- Lining between a brace's forearm cuff and the skin.
- Datum: middle of the cuff's flat seat; x across the limb, z outward from it.
- Shell: 3 mm thick, 44 wide. Its outer face wraps circles centred at (15, -27), (3, -58), (-27, -58) and (-15, -40), with radii 27, 30, 30 and 40. It is open on the side opposite the seat, where a 38 mm strap closes it.
- Two 5 mm rivets, 20 apart across the seat. Their set ends are 7.5 across and 1 high, and they are set with the lining already in place.
- Four 3 mm rivets, two on each side of the shell, hold buckle and strap. Their set ends, 4.5 across and 0.6 high, stand on the shell's inner face before the lining goes in.
- Load: 174 N sideways, 308 N at the shortest brace setting.
- The cuff is opened to put it on.
- 50 a year; sweat, wiped clean.

Skin needs cover from the shell's edges and from the strap as well as from its face. The pad is 48 mm wide, 2 mm beyond the shell on each side, and runs on under the strap nearly round the limb. Its ends stop 8 mm apart opposite the seat, so the cuff still opens.

Foam 6 mm thick leaves about 70 mm of depth for the forearm. At 308 N the mean pressure is 308 / (48 × 70) = 0.09 MPa. That is high for skin, so the shortest setting has to be tried on wearers at low help first.

Two 9.6 mm holes clear the rivets' set ends and let the setting tool reach them; without the holes these rivets could not be set. Their ends lie 5 mm below the foam's free face. The four small rivets are set first and need no holes: the foam covers their ends and gives way by 0.6 mm. The strip is laser cut flat and formed to the shell as it is glued in.

The model, in FreeCAD:

```python
"""Forearm pad."""

import math
import FreeCAD as App
import Part
from FreeCAD import Vector

THICK_SHELL_T = 3  # of the cuff's shell
PAD_T = 6
PAD_GAP = 4
PAD_HOLE = 9.6  # for the anvil that sets the two 5 mm rivets
PAD_WIDTH = 48
CUFF_RIVET_PITCH = 20
RIVETED = [(-CUFF_RIVET_PITCH / 2, 0), (CUFF_RIVET_PITCH / 2, 0)]
CORNERS = [(15, -27, 27), (3, -58, 30), (-27, -58, 30), (-15, -40, 40)]  # x, z, radius


def polar(radius, angle, centre=(0, 0)):
    return (centre[0] + radius * math.cos(math.radians(angle)), centre[1] + radius * math.sin(math.radians(angle)))


def heading(a, b):
    """Direction of the tangent from circle a to circle b, each (x, y, radius); a positive radius lies to the left."""
    return math.degrees(math.atan2(b[1] - a[1], b[0] - a[0]) - math.asin((b[2] - a[2]) / math.dist(a[:2], b[:2])))


def cuff_body(depth, width):
    """The solid inside the cuff's outline, depth in from its outer face, centred across y."""
    circles = [(x, z, r - depth) for x, z, r in reversed(CORNERS)]
    ways = [heading(a, b) for a, b in zip(circles, circles[1:] + circles[:1])]
    arcs = []
    for k, circle in enumerate(circles):
        start = ways[k - 1] - 90
        turn = (ways[k] - ways[k - 1]) % 360
        points = [polar(circle[2], start + part * turn, circle) for part in (0, 0.5, 1)]
        arcs.append([Vector(x, -width / 2, z) for x, z in points])
    edges = []
    for this, following in zip(arcs, arcs[1:] + arcs[:1]):
        edges.append(Part.Arc(*this).toShape())
        edges.append(Part.LineSegment(this[-1], following[0]).toShape())
    return Part.Face(Part.Wire(edges)).extrude(Vector(0, width, 0))


band = cuff_body(THICK_SHELL_T, PAD_WIDTH).cut(cuff_body(THICK_SHELL_T + PAD_T, PAD_WIDTH + 2))

# the gap, in the middle of the straight between the two lower corners
b, c = CORNERS[1:3]
middle = (b[0] + c[0]) / 2
bottom = b[1] - b[2] + THICK_SHELL_T
gap = Part.makeBox(2 * PAD_GAP, PAD_WIDTH + 2, PAD_T + 2,
                   Vector(middle - PAD_GAP, -PAD_WIDTH / 2 - 1, bottom - 1))

holes = [Part.makeCylinder(PAD_HOLE / 2, THICK_SHELL_T + PAD_T + 2, Vector(x, y, 0), Vector(0, 0, -1))
         for x, y in RIVETED]

result = band.cut([gap] + holes)
Part.show(result)
```
